Each of these conductors carries 1,000 A at 600 V inside a closed, unvented box. Installers bolt or clamp their lugs anywhere along its front face, so leave that face free.

From the bar's middle, two insulators hold it at 262 mm to each side. Each has a flat brass seat, a hexagon 25 mm across flats, with an M12 stud standing 45 mm out of it. Washers and nut take 20 mm of that, and pull with 30 kN. The bar may reach 499 mm to the right and 511 mm to the left.

The next bar is 175 mm away. A short circuit of 52 kA peak pushes them apart with 3.1 N/mm, at 15° to the bar's width. Four go in each box, 3,200 a year.

Heat sets the section, since the box has no vents. Aluminium 6101-T6 of 80 × 14 mm has 1,117 mm², so it runs at 0.90 A/mm², and at 1.08 across a stud hole. Copper of equal resistance would weigh nearly twice as much.

The bar is sawn to 960 mm, which keeps both ends inside their limits, and drilled with two 13.5 mm holes. There are no others, so lugs can go anywhere clear of the two insulators. Tin plating keeps the contact faces from oxidising.

In a short circuit the ends overhang the insulators by 218 mm: 3.1 × 218² / 2 = 74 N m at the hole. Split between the stiff and the weak direction, that gives about 14 MPa.

The stud's 30 kN on the brass face outside the hole, 398 mm², presses the aluminium with 75 MPa. At 14 mm thick the bar leaves 11 mm of stud beyond the nut. The long edges are rounded to 2 mm.

CAD program (CadQuery, mm):

```python
"""Bus bar. Sold plain: feeder and branch lugs are bolted through holes drilled on site, or clamped on, anywhere along its face."""

import cadquery as cq

BAR_L, BAR_W, BAR_T, BAR_EDGE_R, BAR_HOLE = 960, 80, 14, 2, 13.5
COLUMNS, SUPPORT_SPAN = 2, 524

bar = (
    cq.Workplane("XY")
    .box(BAR_L, BAR_W, BAR_T, centered=(True, True, False))
    .edges("|X")
    .fillet(BAR_EDGE_R)
    .faces(">Z")
    .workplane(origin=(0, 0, 0))
    .rarray(SUPPORT_SPAN, 1, COLUMNS, 1)  # the studs through these only hold the bar, and are no terminals
    .hole(BAR_HOLE)
)

result = bar
```
